We need a holder for the wrist's cable bundle inside the robot's elbow. The bundle makes a turn there and then runs along the forearm's roll axis, where it twists ±180°; it must be gripped on both sides of that turn.

Datum: the underside of the elbow's 14 mm deck, straight above the roll axis; x rearward, y left, z down. The deck has 4.5 mm through holes at x −15, y 0 and 45. Once the holder is in, only the deck's top can be reached with a key. Two bought split bushes, each for a 16 mm hole, hold the bundle along x: one at y 0, z 79, the other at y 45, z 49, both close to x = 0. A wall stands at x = 7; round the roll axis it has an opening, 130 mm across at that face, through which the bundle makes its turn.

The load is a light cable pull. The space is dry and closed. We build 400 a year.

Both bushes face along x and the deck is level, so one angle does the job: a foot under the deck and a leg with two 16 mm holes. It is laser-cut from 4 mm S235 and bent once, which needs no tool of its own at 400 a year.

The screws can only be turned from above, so the foot itself carries the M4 threads. Four millimetres gives them almost six turns, enough for a cable pull, and no loose nut has to be held inside the elbow.

The leg is 92 mm long and 73 mm wide. That leaves 5 mm of metal beyond the lower bush and 6 mm beside each. The foot runs 22 mm forward, away from the rear wall, and the leg's back at x = 4 stays 3 mm clear of it. The threads sit well outside the bend, whose inner radius is 4 mm. The piece is tumbled so that no edge cuts the cables, then zinc-plated.

The model, in OpenSCAD:

```openscad
// Elbow bracket. Grips the wrist's harness on both sides of its turn into the J4 axis.

$fn = 96;

ELBOW_RISE = 155;
ELBOW_DECK = 248;
ELBOW_ROOF = ELBOW_DECK - 14;
BRACKET_THICK = 4;
BUSH_HOLE = 16;
eps = 0.01;

ELBOW_BRACKET_HOLES = [[-15, 0], [-15, 45]];
ROLL_BUSH = [0, ELBOW_ROOF - ELBOW_RISE];  // y and z
TURN_BUSH = [45, ELBOW_ROOF - ELBOW_RISE - 30];

ELBOW_FOOT = 22;
ELBOW_LEG = ROLL_BUSH[1] + 13;
ELBOW_BRACKET_Y = [-14, TURN_BUSH[0] + 14];
ELBOW_BRACKET_JIG = 4;  // M4 tapped through the foot

function arc(centre, r, from, to, steps = $fn / 4) =
    [for (i = [0:steps]) let (a = from + (to - from) * i / steps) centre + r * [cos(a), sin(a)]];

// An angle in x and z: the foot lies on z = 0 toward -x, the leg rises from x = 0 to the thickness.
module angle_section(foot, leg, thick) {
    bend = [-thick, 2 * thick];
    polygon(concat(
        [[-foot, 0]],
        arc(bend, 2 * thick, -90, 0),
        [[thick, leg], [0, leg]],
        arc(bend, thick, 0, -90),
        [[-foot, thick]]
    ));
}

difference() {
    translate([0, ELBOW_BRACKET_Y[1], 0])
        rotate([90, 0, 0])
            linear_extrude(ELBOW_BRACKET_Y[1] - ELBOW_BRACKET_Y[0])
                angle_section(ELBOW_FOOT, ELBOW_LEG, BRACKET_THICK);

    for (bush = [ROLL_BUSH, TURN_BUSH])
        translate([-eps, bush[0], bush[1]])
            rotate([0, 90, 0])
                cylinder(d = BUSH_HOLE, h = BRACKET_THICK + 2 * eps);

    for (p = ELBOW_BRACKET_HOLES)
        translate([p[0], p[1], -eps])
            cylinder(d = ELBOW_BRACKET_JIG, h = BRACKET_THICK + 2 * eps);
}
```
